Batteries and computer in an outdoor robot are reached through a 250 x 410 mm opening in its deck, and this part covers it. The deck has M4 threads at (±133.5, ±61), (±133.5, ±182) and (±61, ±213) from the opening's centre. Between them lies a foam frame, 280 x 440 mm outside, that must be pressed evenly from 3 to 2 mm. Load rails run along both sides from 229 mm out, and other covers begin 145 mm fore and aft. The payload does not rest on it, but hands and tools will.

An even squeeze on the foam needs a flat, fairly stiff cover with closely spaced screws. I use a plain 3 mm sheet of 5052, laser-cut and powder-coated, with no bends to distort it.

At 282 x 442 mm it overlaps the opening by 16 mm on every side and covers the foam with 1 mm to spare. It stays 8 mm clear of the rails and 4 mm clear of the neighbouring covers, so it lifts straight out.

The twelve screws are at most 122 mm apart, which limits how far the sheet can bow up between them. Their holes are 4.5 mm, enough to find all twelve threads in a welded deck. The corners are rounded to 6 mm for the hands that lift it.

The model, in build123d:

```python
"""Centre lid."""

from build123d import *

SHEET = 3
CLEAR = {2.5: 2.9, 3: 3.4, 4: 4.5, 5: 5.5, 6: 6.6, 8: 9}
LID_R = 6
CENTRE_LID = (282, 442)
SMALL_LID_Y = 78
CENTRE_SCREWS = [(a * x, b * y) for x, y in ((133.5, 61), (133.5, 182), (61, 213)) for a in (-1, 1) for b in (-1, 1)]
size = CENTRE_LID
screws = CENTRE_SCREWS
holes = ()

with BuildPart() as sheet:
    with BuildSketch():
        RectangleRounded(*size, LID_R)
        with Locations(*screws):
            Circle(CLEAR[4] / 2, mode=Mode.SUBTRACT)
        for y, d in holes:
            with Locations((0, y - SMALL_LID_Y)):
                Circle(d / 2, mode=Mode.SUBTRACT)
    extrude(amount=SHEET)

result = sheet.part
```
